Each wheel of a bridge-crawling carriage overhangs its side wall, and this part keeps the wheel's load off the small gear motor behind the wall. Distances run outward from the wall's face. A round boss of 16 mm stands 1 mm proud there, with fixing points 13 mm above and below the axle. The 6 mm axle runs in two 6 x 13 x 5 mm ball bearings, at 9 to 14 mm and 17 to 22 mm. Its 10 mm head reaches in to the motor's shaft and is locked by a set screw 6 mm out, which must be reached from the side once all is in place. The wheel's hub begins at 22.3 mm and its tyre is centred at 31 mm. In the worst case one wheel takes the full 29 N press, vertically, and 20 N sideways as it skids, 55 mm above the axle. Forty are needed a year, for dusty work.

Both loads tip the part away from the wall at the top. The fixing points lie one above the other, in the plane of that moment. A 3 mm flange reaches 4 mm past each, so its lower edge is 17 mm below the axle. About that edge the loads make 29 × 31 + 20 × 72 = 2,340 N mm, and the upper screw, 30 mm away, holds 78 N, which a tapping screw in nylon can take.

I print it in PA12: a stepped barrel on a flange, small and needed in tens. A 16.4 mm recess slips over the boss and centres it.

The two bearing seats are reamed from opposite ends toward a shared lip of 11.4 mm, which touches only the outer rings. So the first bearing can go on the axle, then the housing, then the second bearing, all on the bench.

A print strays by 0.2 mm or so, and a seat printed within 0.02 mm of its final size could come out too wide to grip its bearing. So the program draws the part as it is printed, with REAM_STOCK at 0.5 mm: the seats are printed at 12.44 mm and reamed to 12.94 mm.

A 3.4 mm hole in the side, 6 mm out, lets the set screw and its key through.

The part in OpenSCAD (millimetres):

```openscad
// Axle housing.
//
// z runs outward along the axle from the wall's inner face; the outer face, from which the brief measures, lies at z = 3.
// x is vertical.

$fn = 96;

BOND = 0.4;  // play of a printed socket or pilot
REAM_STOCK = 0.5;  // the seats are printed this much under their reamed size
RELIEF = 0.6;  // the groove at a seat's shoulder in which the reamer ends: over the bore
RELIEF_W = 1;  // and wide
PRESS = 0.06;
LEAD = 0.4;  // lead-in of bores and shafts
M3_CLEAR = 3.4;
SMALL_BEARING = [6, 13, 5];
SMALL_LIP = 11.4;
SMALL_SEAT = SMALL_BEARING[1] - PRESS;
WALL_IN = 64;
WALL_OUT = 67;
AXLE_SCREW = 9;
AXLE_BEARINGS = [12, 20];
HOUSING_SCREWS = 13;
HOUSING_PILOT = 16;
eps = 0.01;

// A bore with a lead-in at its mouth; stock is left in it for the reamer.
module seat(d, depth, stock = 0) {
    r = (d - stock) / 2;
    mouth = d / 2 + LEAD;
    rotate_extrude()
        polygon([
            [0, -eps], [mouth, -eps], [mouth, 0],
            [r, LEAD + stock / 2], [r, depth], [0, depth]
        ]);
}

// A reamed seat with a groove at its shoulder, so that a ring goes right home.
module relieved_seat(d, depth, stock) {
    seat(d, depth, stock);
    translate([0, 0, depth - RELIEF_W])
        cylinder(d = d + RELIEF, h = RELIEF_W);
}

stock = REAM_STOCK;

outer = SMALL_BEARING[1];
width = SMALL_BEARING[2];
foot = WALL_OUT - WALL_IN;
first = AXLE_BEARINGS[0];
second = AXLE_BEARINGS[1];

module flange() {
    linear_extrude(3)
        difference() {
            hull()
                for (x = [-HOUSING_SCREWS, HOUSING_SCREWS])
                    translate([x, 0]) circle(d = 8);
            for (x = [-HOUSING_SCREWS, HOUSING_SCREWS])
                translate([x, 0]) circle(d = M3_CLEAR);
        }
}

difference() {
    translate([0, 0, foot]) {
        flange();
        cylinder(d = 19.5, h = first - foot);
        cylinder(d = outer + 4, h = second + width - foot);
    }
    translate([0, 0, foot])
        seat(HOUSING_PILOT + BOND, first - foot - 2);
    translate([0, 0, first - 2])
        relieved_seat(SMALL_SEAT, width + 2, stock);
    translate([0, 0, second + width])
        mirror([0, 0, 1])
            relieved_seat(SMALL_SEAT, width, stock);
    cylinder(d = SMALL_LIP, h = second + width + eps);
    // way in for the axle's set screw and its key
    translate([0, 0, AXLE_SCREW])
        rotate([-90, 0, 0])
            cylinder(d = M3_CLEAR, h = HOUSING_PILOT);
}
```
